Two of these side plates form the nose cage of a small quadcopter, so twenty are needed a year. Positions are y from the craft's centre (nose negative) and z above its belly.

Each hangs under a plate whose underside is at z 48 and whose front edge is at y −62. M2 screws come down through that plate at y −56.5 and −34.5, reaching 3.5 mm into the cheek. A nose plate with its top at z 33 is screwed on from below with an M2 at y −88. An M2 cross screw passes at (−62, 45.5), two cable ties at (−40, 45.5) and (−51, 45.5), and a 9.5 mm silicone damper, 4 mm long, sits at (−81.5, 46). Propellers turn below z 32. In a bump a camera above pushes the pair with 20 N, its centre some 45 mm above their top edge.

Five joints in a narrow profile, three of them threads in its edge, call for metal. I mill the cheek from 6061-T6 plate, tap it and anodise it. At 4 mm thick, the plate leaves 1 mm on each side of an M2 thread and matches the damper's length.

The bump tips the camera about its screws: 20 × 45/(22 × 2) = 20 N a screw, which 3.5 mm of aluminium thread holds easily. The bar under the top plate is therefore only 5.5 mm tall, and is tapped right through.

Its lower edge at z 42.5 stays more than 10 mm above the propellers, then slopes down to the foot at y −88. Ahead of the top plate the cheek rises to about z 57 around the damper, whose 9 mm hole squeezes it by 0.5 mm. The cross screw and ties get 2.2 mm holes. A 0.4 mm bevel keeps the edges from cutting wires.

CAD program (CadQuery, mm):

```python
"""Cheek. Side of the camera cage. Its x is the craft's y, its y the craft's height."""

from math import hypot
import cadquery as cq

M2 = 2
M2_CLEAR = 2.2
M2_CORE, M2_TAP, M2_DRILL = 1.6, 5, 6.5
STRAP_T, BATTERY_H, PAD_T = 1, 21, 1
BOTTOM_T = 2
NOSE_T = 2
BOTTOM_Z = STRAP_T + BATTERY_H + PAD_T
RING_Z = BOTTOM_Z + BOTTOM_T
RING_H, BODY_H = 6, 23
RING_TOP = RING_Z + RING_H
TOP_Z = RING_Z + BODY_H
TONGUE_END = -62
CORE_D = 0.6
CHEEK_T = 4
CHEEK_BAR = 5.5
CHEEK_BEVEL = 0.4
CHEEK_FOOT, CHEEK_TAIL, CHEEK_CREST, CHEEK_BELLY = (-88, RING_TOP + NOSE_T), -31, (TONGUE_END - 4, TOP_Z + 3), TOP_Z - CHEEK_BAR
CHEEK_OUTLINE = [(CHEEK_FOOT[0] - 5, CHEEK_FOOT[1]), (CHEEK_FOOT[0] + 6, CHEEK_FOOT[1]), (CHEEK_CREST[0], CHEEK_BELLY), (CHEEK_TAIL, CHEEK_BELLY), (CHEEK_TAIL, TOP_Z),
                 (TONGUE_END - 2, TOP_Z), CHEEK_CREST, (-87, 58)]
CROSS_AT = (-62, 45.5)
DAMPER_AT = (-81.5, 46)
DAMPER_D = 9
BAND_T = 0.8
BAND_LOOP = (CHEEK_T + CORE_D, NOSE_T + CORE_D)
BAND_Y = (-40, -51)
CHEEK_EYES = [(y, CHEEK_BELLY + BAND_LOOP[1] + BAND_T / 2) for y in BAND_Y]
MOUNT_Y = (-56.5, -34.5)


part = (
    cq.Workplane("XY")
    .polyline(CHEEK_OUTLINE)
    .close()
    .extrude(CHEEK_T)
    .edges("|Z")
    .filter(lambda e: hypot(e.Center().x - CHEEK_CREST[0], e.Center().y - CHEEK_CREST[1]) > 0.1)
    .fillet(2)
    .faces("|Z")
    .edges()
    .chamfer(CHEEK_BEVEL)
)

part = (
    part.faces(">Z")
    .workplane(origin=(0, 0, 0))
    .pushPoints([DAMPER_AT])
    .hole(DAMPER_D)
    .pushPoints([CROSS_AT, *CHEEK_EYES])
    .hole(M2_CLEAR)
)

part = (
    part.copyWorkplane(cq.Workplane("ZX", origin=(0, TOP_Z, CHEEK_T / 2)))
    .pushPoints([(0, y) for y in MOUNT_Y])
    .hole(M2, CHEEK_BAR)
)

part = (
    part.copyWorkplane(cq.Workplane("XZ", origin=(0, CHEEK_FOOT[1], CHEEK_T / 2)))
    .pushPoints([(CHEEK_FOOT[0], 0)])
    .cboreHole(M2_CORE, M2, M2_TAP, M2_DRILL)
)

result = part
```
